Through the front ring of a rotor that turns at up to 2,400 rpm, a plastic wafer cassette is slid by hand onto four 6.35 mm steel rods, which must keep it off the ring's edge. From the spin axis the rods lie 39 mm to each side and 31 mm up, and 26 mm to each side and 38.5 mm down; the opening reaches 45.5 mm up and down, and its sides stand 48 mm out at 29 mm up, 46 mm at 5 mm down and 34.5 mm at 35 mm down, with corners rounded by 3 mm at most. A 9.5 mm bar over the wafers ends in an upright leg, 58 mm up, with its axis 6.35 mm behind the ring's front; balance needs about 940 g mm removed above the axis, the bowl allows 180 mm across, deionized water and hot nitrogen reach everything, and 300 are made yearly.

I cut the blank by laser from 6.35 mm 316L plate, which the rinse doesn't rust, and mill the opening and the bar's seat.

The opening has the outline asked for, with 2.5 mm radii at the ends of its sides. The rods lie in half-round notches in its edge and stand about 3 mm into the opening, so the cassette slides on them and not on the ring.

The bar's leg lies half sunk in a round-bottomed seat in the rear face. This holds it upright for welding, and leaves 1.6 mm of plate in front of it.

At 139.7 mm outside, the ring is still about 14 mm wide beside the opening's upper corners. It also has room for four balancing pockets above the axis, 15 mm across and 3.1 mm deep, on a 120 mm circle. Each removes 177 mm² x 3.1 mm x 0.008 g/mm³ = 4.4 g, and at a mean height of 54 mm the four make about 940 g mm. The welded rotor is electropolished and then balanced.

CAD program (CadQuery, mm):

```python
"""Rotor ring. The cassette passes through its gate; the guide rods lie in notches at the gate's corners, and the retaining bar in a seat in its rear face."""

import math
import cadquery as cq

ROTOR_D = 139.7
ROTOR_RING_T = 6.35
GATE_R, GATE_TOP, GATE_WAIST, GATE_FOOT = 45.5, (48, 29), (46, -5), (34.5, -35)
GATE_ANGLES, GATE_CORNER_R = (47, -62), 2.5
GUIDE_D, GUIDES = 6.35, [(s * x, v) for x, v in ((39, 31), (26, -38.5)) for s in (-1, 1)]
BAR_D = 9.525
BAR_END_V = 58
BAR_SEAT_R = 4
BALANCE_D, BALANCE_PCD, BALANCE_DEPTH = 15, 120, 3.1  # they balance the rotor's front plane with a full cassette, 0.2 kg centred 2.5 mm below the axis
RING_BALANCE_ANGLES = (56, 74, 106, 124)


def circle_of(pcd, angles):
    return [(pcd / 2 * math.cos(math.radians(a)), pcd / 2 * math.sin(math.radians(a))) for a in angles]


crown, keel = circle_of(2 * GATE_R, GATE_ANGLES)
crown_mid, keel_mid = circle_of(2 * GATE_R, ((90 + GATE_ANGLES[0]) / 2, (-90 + GATE_ANGLES[1]) / 2))

seat = (
    cq.Workplane("XZ", origin=(0, 0, ROTOR_RING_T))
    .circle(BAR_D / 2)
    .extrude(-(BAR_END_V + BAR_SEAT_R))
    .faces(">Y")
    .edges()
    .fillet(BAR_SEAT_R)
)

gate = (
    cq.Workplane("XY")
    .moveTo(0, GATE_R)
    .threePointArc(crown_mid, crown)
    .lineTo(*GATE_TOP)
    .threePointArc(GATE_WAIST, GATE_FOOT)
    .lineTo(*keel)
    .threePointArc(keel_mid, (0, -GATE_R))
    .mirrorY()
    .extrude(ROTOR_RING_T)
    .edges("|Z")
    .filter(lambda e: any(math.dist((abs(e.Center().x), e.Center().y), c) < 0.1 for c in (GATE_TOP, GATE_FOOT)))
    .fillet(GATE_CORNER_R)
)

guides = cq.Workplane("XY").pushPoints(GUIDES).circle(GUIDE_D / 2).extrude(ROTOR_RING_T)

balance = (
    cq.Workplane("XY", origin=(0, 0, ROTOR_RING_T))
    .pushPoints(circle_of(BALANCE_PCD, RING_BALANCE_ANGLES))
    .circle(BALANCE_D / 2)
    .extrude(-BALANCE_DEPTH)
)

ring = (
    cq.Workplane("XY")
    .circle(ROTOR_D / 2)
    .extrude(ROTOR_RING_T)
    .cut(gate)
    .cut(guides)
    .cut(seat)
    .cut(balance)
)

result = ring
```
